Design the landing skid for one side of a toy quadcopter; the same piece, turned round, serves the other side. Datum: floor z = 0, craft centre, y fore and aft.

- It meets the underside of the body at z = 68.5, at two places.
- At each, the body has a pocket 3.68 mm wide and 11.09 mm long at its mouth and 6.2 mm deep, narrowing upward by 0.6° a side, running nearly fore and aft, centred at x = 41.8, y = ±41.9.
- Beside each pocket, at x = 36, y = ±37.8, is a pilot hole for a 1.7 x 6 mm screw driven from below.
- A camera hangs between the skids, within 25 mm of the centre line, and must keep a clear view of the ground ahead.
- Worst landing: a 180 g craft dropped half a metre onto one skid, 0.9 J.
- Users can break it, so it must come off from outside. 200,000 a year.

A drop on one side puts 0.9 J into a slim piece, so it should flex rather than crack. I choose PA6, injection moulded.

Two legs and a runner form one loop about 104 mm long, open in the middle. The section is a D-shaped channel, open to the inside, with walls of 1.1 mm that grow to 1.4 mm in the middle of the runner. Five 0.9 mm ribs across the channel keep its sides from spreading. The legs widen from about 6 mm low down to 13 mm at the top, where bending is greatest.

The legs splay by 5.2°, which widens the stance. Two small feet at y = ±35.5 touch the floor.

Each leg ends in a hollow tongue, 3.6 x 11 x 6 mm, that fills the body's pocket with 0.04 mm of play a side. It takes the bending, so the screw through the 2.4 mm tab only keeps it in. Whether the legs survive the full drop has to be tested.

CAD program (build123d, mm):

```python
"""Skid."""

import math
from bisect import bisect
from build123d import *

SEAM = 90  # above the floor
DRAFT = 0.6
SOCKET_Z = -21.5
SOCKET_CORNERS = [(36, 37.8), (42, 38.2), (41.6, 45.6)]
LARGE_CLEAR = 1.9
SKID_TOP, SKID_X, SKID_SPLAY, SKID_WALL = SEAM + SOCKET_Z, 39.7, 5.2, 1.1
SKID_ROWS = [  # y, z, width, thickness, wall
    (0, 6.6, 5.8, 4.6, 1.4), (20, 6.2, 5.8, 4.3, 1.4), (37.5, 5.6, 6, 4.2, 1.1), (45, 8, 6.2, 4.2, 1.1), (48.3, 15.5, 6.2, 4.2, 1.1),
    (48.7, 27, 6.3, 4.4, 1.1), (47.3, 42, 7.3, 5, 1.1), (44.6, 56, 9.6, 5.5, 1.1), (41.2, 70.5, 13.2, 5.9, 1.1)]
FOOT_Y, FOOT_L, FOOT_T = 35.5, 7, 3.2
SKID_RIB, SKID_RIBS = 0.9, [(-18, 6, 0), (0, 6, 0), (18, 6, 0), (-48.5, 31, 90), (48.5, 31, 90)]  # across the channel: y, z, angle
TONGUE_W = 3.6
TONGUE_H = 6
SKID_TAB_T = 2.4


def slope(degrees):
    return math.tan(math.radians(degrees))


def fair(rows, start=0.0, end=0.0):
    """The cubic spline through rows of (x, y), with the given slopes at its ends."""
    xs, ys = zip(*rows)
    steps = [b - a for a, b in zip(xs, xs[1:])]
    rates = [(b - a) / h for a, b, h in zip(ys, ys[1:], steps)]
    slopes = [start, *rates[1:], end]
    for _ in range(40):
        for k in range(1, len(steps)):
            slopes[k] = (steps[k] * (3 * rates[k - 1] - slopes[k - 1]) + steps[k - 1] * (3 * rates[k] - slopes[k + 1])) / (2 * (steps[k - 1] + steps[k]))

    def value(x):
        k = min(max(bisect(xs, x) - 1, 0), len(steps) - 1)
        t = (x - xs[k]) / steps[k]
        return (1 - t) ** 2 * ((1 + 2 * t) * ys[k] + t * steps[k] * slopes[k]) + t * t * ((3 - 2 * t) * ys[k + 1] + (t - 1) * steps[k] * slopes[k + 1])

    return value


def peg(d, x, y, z0, z1, draft=DRAFT):
    """A round boss or core pin, d across at z0 and wider by its draft toward z1."""
    height = abs(z1 - z0)
    plane = Plane((x, y, z0), z_dir=(0, 0, z1 - z0))
    return Solid.make_cone(d / 2, d / 2 + height * slope(draft), height, plane) if draft else Solid.make_cylinder(d / 2, height, plane)


def blade(x0, x1, y0, y1, z0, z1, draft=DRAFT):
    """A rib or a blade of the tool, to size at z0 and wider by its draft toward z1; one draft, or one each for x0, x1, y0 and y1."""
    left, right, front, rear = (abs(z1 - z0) * slope(angle) for angle in (draft if isinstance(draft, tuple) else 4 * [draft]))
    tip = [(x0, y0, z0), (x1, y0, z0), (x1, y1, z0), (x0, y1, z0)]
    root = [(x0 - left, y0 - front, z1), (x1 + right, y0 - front, z1), (x1 + right, y1 + rear, z1), (x0 - left, y1 + rear, z1)]
    sides = [(tip[k - 1], tip[k], root[k], root[k - 1]) for k in range(4)]
    return Solid(Shell([Face(Wire.make_polygon(corners)) for corners in (tip, root, *sides)]))


def tongue(grow, z0, z1):
    """The tongue on a skid's leg, grown all round, and tapering from z0 to z1."""
    with BuildPart() as spigot:
        with BuildSketch(Plane.XY.offset(z0)):
            a, b = (Vector(corner) for corner in SOCKET_CORNERS[1:])
            SlotCenterPoint((a + b) / 2, b, TONGUE_W + 2 * grow)
        extrude(amount=z1 - z0, taper=DRAFT)
    return spigot.part


def skid_face(z):
    """The x of the skid's flat inner face at the height z."""
    return SKID_X + (SKID_TOP - z) * slope(SKID_SPLAY)


def skid_bow(hollow):
    """Both legs and the runner as one bar of D section, or the hollow of the channel in it."""
    rows = [(-y, *rest) for y, *rest in SKID_ROWS[:0:-1]] + SKID_ROWS
    run = [0]
    for a, b in zip(rows, rows[1:]):
        run.append(run[-1] + math.dist(a[:2], b[:2]))
    lead = [(rows[1][k] - rows[0][k]) / run[1] for k in range(5)]
    y, z, width, thick, wall = (fair([(s, row[k]) for s, row in zip(run, rows)], lead[k], lead[k] * (-1 if k else 1)) for k in range(5))
    sections = []
    for i in range(61):
        s = run[-1] * i / 60
        inset = wall(s) if hollow else 0
        across = Vector(0, z(s + 0.1) - z(s - 0.1), y(s - 0.1) - y(s + 0.1)).normalized()
        points = []
        for k in range(9):
            cos, sin = math.cos(math.pi * k / 8), abs(math.sin(math.pi * k / 8))
            p = Vector(0, y(s), z(s)) + across * ((width(s) / 2 - inset) * math.copysign(abs(cos) ** 0.85, cos) * (1 - 0.04 * sin))
            points.append(p + Vector(skid_face(p.Z) - inset / 2 + (thick(s) - inset / 2) * sin, 0, 0))
        sections.append(Wire([Edge.make_spline(points, parameters=list(range(9))), Edge.make_line(points[-1], points[0])]))
    return Solid.make_loft(sections)


def skid_tabs():
    """The screw tab at the top of each leg."""
    (x, y) = SOCKET_CORNERS[0]
    with BuildPart() as tabs:
        with BuildSketch(Plane.XZ.offset(-y)):
            Polygon((x - 3, SKID_TOP), (x - 3, SKID_TOP - SKID_TAB_T + 0.05), (SKID_X + 1.5, SKID_TOP - SKID_TAB_T - 0.1), (SKID_X + 1.5, SKID_TOP), align=None)
        extrude(amount=8, both=True)
        with BuildSketch(Plane.XY.offset(SKID_TOP)):
            Polygon((x, y), (SKID_X + 0.5, y - 0.1), (SKID_X + 0.5, y + 2), align=None)
            offset(amount=2.1)
        extrude(amount=-SKID_TAB_T - 1, mode=Mode.INTERSECT)
        mirror(about=Plane.XZ)
    return tabs.part


def skid_feet(inset):
    with BuildPart() as feet:
        with BuildSketch(Plane.YZ.offset(skid_face(2) + 0.15 - inset)):
            with Locations((-FOOT_Y, 0), (FOOT_Y, 0)):
                with Locations((0, 2 - 1.3 * inset)):
                    RectangleRounded(FOOT_L - 2 * inset, 4, 0.8)
        extrude(amount=FOOT_T, taper=1)
    return feet.part


with BuildPart() as tenon:
    add(tongue(0, SKID_TOP, SKID_TOP + TONGUE_H))
    chamfer(tenon.edges().group_by(Axis.Z)[-1], 0.4)
    add(tongue(0.1 - SKID_WALL, SKID_TOP + TONGUE_H, SKID_TOP), mode=Mode.SUBTRACT)
with BuildPart() as channel:
    add(skid_bow(hollow=True))
    split(bisect_by=Plane((SKID_X, 0, SKID_TOP - SKID_TAB_T - 0.3), z_dir=(slope(1), 0, 1)), keep=Keep.BOTTOM)
    for y, z, angle in SKID_RIBS:
        place = Plane((skid_face(z), y, z), x_dir=(0, 1, 0), z_dir=(1, 0, 0)).location * Rot(0, 0, angle)
        add(place * blade(-SKID_RIB / 2, SKID_RIB / 2, -5, 5, 0.6, 6, 1), mode=Mode.SUBTRACT)
with BuildPart() as skid:
    add(skid_bow(hollow=False))
    split(bisect_by=Plane.XY.offset(SKID_TOP), keep=Keep.BOTTOM)
    add([skid_tabs(), skid_feet(0) - skid_feet(SKID_WALL)])
    add(channel.part, mode=Mode.SUBTRACT)
    add([tenon.part, tenon.part.mirror(Plane.XZ)])
    add([peg(LARGE_CLEAR, SOCKET_CORNERS[0][0], side * SOCKET_CORNERS[0][1], SKID_TOP - SKID_TAB_T - 1, SKID_TOP + 1) for side in (-1, 1)], mode=Mode.SUBTRACT)

result = skid.part
```
